Six leads, three of them at 400 V, enter an aluminium motor casting through a drilled hole. Vibration would chafe them on its edge. Line that hole.

From the casting's outer face inward: a counterbore 18.5 across and 1.0 deep, then a 17.2 hole. The wall is 5 thick at its thinnest. On two opposite sides the hole also cuts through ribs on the inside, and there its inner edge lies 7.9 below the outer face. A connector foot with a 17 mm bore is screwed flat onto the outer face afterwards. The leads come ready wired, and their largest plug, 13.2 x 4.2 with a latch on one side, must pass through. The air inside reaches about 115 °C. The material must not feed a flame. We build 5,000 motors a year.

The plug sets the bore: its diagonal is 13.9, and the bush is 15.2 inside, narrowing to 14.95. Between that and the 17.2 hole there is room for a 0.9 wall with 0.1 of play all round.

So thin a sleeve with a rim is a moulding. Glass-filled PBT of V0 grade insulates, stands 115 °C and puts itself out. The mould parts under the rim, and draft of 1° outside and 0.9° inside keeps the wall even.

The rim is 18.2 across and 0.9 thick. It lies in the 1.0 counterbore, and the connector's foot closes over it, so the bush is captive without glue or a snap and the foot still seats on metal. The sleeve goes 7.2 mm further in and ends 8.2 mm below the outer face. The ribs set that length: a 5 mm sleeve would pass the inner edge where the wall is thinnest, but stop 1.9 short of the hole's edge at the two ribs, and a lead could chafe on bare aluminium there. This one ends 0.3 past the ribs, and still 0.2 past them when the rim lifts against the foot. The bore's outer edge is rounded to 0.4, where the leads come in, and so is its inner edge, where they leave and would rub on a square one. The core draws out past the rim and can't form that inner radius, so the mould half round the sleeve does. The two meet in the bore, 0.4 from its end, and no flash may be left there.

The part in OpenSCAD (millimetres):

```openscad
// Lead bush. Its rim lies captive between the casting and the connector's foot.
//
// z = 0 is the counterbore's floor, 1.0 below the casting's outer face, and z points outward.

$fn = 96;

CORE_DRAFT = 1;
BUSH_BORE = 15.2;
BUSH_D = 17;
BUSH_L = 7.2;  // ends 0.3 past the hole's edge at the ribs
BUSH_RIM = [18.2, 0.9];

rim_d = BUSH_RIM[0];
rim_t = BUSH_RIM[1];
taper = BUSH_L * tan(CORE_DRAFT);

function unit(v) = v / norm(v);
function xy(p) = [p[0], p[1]];

// The arc that rounds corner p, between its neighbours a and b.
function arc(a, p, b, radius) =
    let (
        u = unit(a - p),
        v = unit(b - p),
        half = acos(u * v) / 2,
        inward = unit(u + v),
        across = unit(v - u),
        centre = p + inward * radius / sin(half),
        steps = ceil($fn / 4)
    )
    [for (i = [0 : steps])
        let (t = (90 - half) * (2 * i / steps - 1))
        centre + radius * (across * sin(t) - inward * cos(t))];

// A face through points [x, y], or [x, y, radius] where the corner is round.
module outline(points) {
    n = len(points);
    polygon([
        for (i = [0 : n - 1])
            let (p = points[i])
            each len(p) == 3
                ? arc(xy(points[(i + n - 1) % n]), xy(p), xy(points[(i + 1) % n]), p[2])
                : [p]
    ]);
}

rotate_extrude()
    outline([
        [BUSH_BORE / 2, rim_t, 0.4],
        [rim_d / 2, rim_t],
        [rim_d / 2, 0],
        [BUSH_D / 2, 0],
        [BUSH_D / 2 - taper, -BUSH_L],
        [BUSH_BORE / 2 - taper, -BUSH_L, 0.4]
    ]);
```
